A driverless truck's navigation lidar sits in a sheet steel box at the top of its mast. The box has slots for the infrared beam, and this window closes them against dust and curious fingers.

Sizes are from the box's mounting plane (rearwards), its centre line, and the level of the beam.
- Inside, the box is 107 mm wide, and its rear wall's inner face is 72.4 mm back. The inner corners are bent to a 2 mm radius.
- One slot, 20 mm high, crosses the rear wall to 47 mm on each side. One in each side wall runs from 16 to 66 mm back. All are centred on the beam.
- The lidar reaches 64 mm back and 30 mm to each side.
- The box is painted inside before the window goes in.

The window must pass the beam with little loss and hide the lidar from view. It carries no load, lives indoors at 5 to 40 °C, and must not rattle. 200 a year.

The beam leaves through three walls, so one U-shaped pane covers all the slots with no joints to seal. Black acrylic that passes infrared looks opaque to people and clear to the lidar. At 200 a year I laser cut a flat strip, 3 mm thick, and bend it hot over a form, which needs no mould.

The strip is 36 mm high. That laps each 20 mm slot by 8 mm above and below, and the legs run 8 mm past the side slots' front ends. This lap is the gluing surface, so no screw holes weaken the acrylic.

Over the outside the pane is 106 mm wide, 0.5 mm less than the box on each side. The gap takes the paint and an elastic glue, which lets acrylic and steel expand differently. Its bends are 3 mm inside and 6 mm outside, so they clear the box's tighter corners. The lidar keeps about 5 mm from the rear face.

The part in FreeCAD (millimetres):

```python
"""Box pane. Black to the eye and clear to the lidar; it lies behind the box's slots. The origin lies on the box's mounting plane, on its centre line and level with the beam; x points forward, so places behind the plane are negative."""

import FreeCAD as App
import Part
from FreeCAD import Vector

SKIN = 1.52
OUTER_X = -65
TIE_T = 19.05
TIE_BACK = OUTER_X - TIE_T
BOX_X = -158
BOX_Y = 55
NAV_SLOT = 20
NAV_SLOT_X = -100
PANE_T = 3
PANE_LAP = 8
PANE_PLAY = 0.5  # on each side, for the box's coat and the elastic glue


def patch(x0, x1, y0, y1, height, radius):
    """A block centred on z = 0, with its upright edges at x0 rounded."""
    block = Part.makeBox(x1 - x0, y1 - y0, height, Vector(x0, y0, -height / 2))
    edges = [e for e in block.Edges if abs(e.CenterOfMass.x - x0) < 0.01 and abs(e.CenterOfMass.z) < 0.01]
    return block.makeFillet(radius, edges)


back, half, front = BOX_X - TIE_BACK + SKIN, BOX_Y - SKIN - PANE_PLAY, NAV_SLOT_X - TIE_BACK + PANE_LAP
height = NAV_SLOT + 2 * PANE_LAP
pane = patch(back, front, -half, half, height, 2 * PANE_T)
# the hollow runs out past the front, top and bottom
pane = pane.cut(patch(back + PANE_T, front + 1, PANE_T - half, half - PANE_T, height + 2, PANE_T))

result = pane
Part.show(result)
```
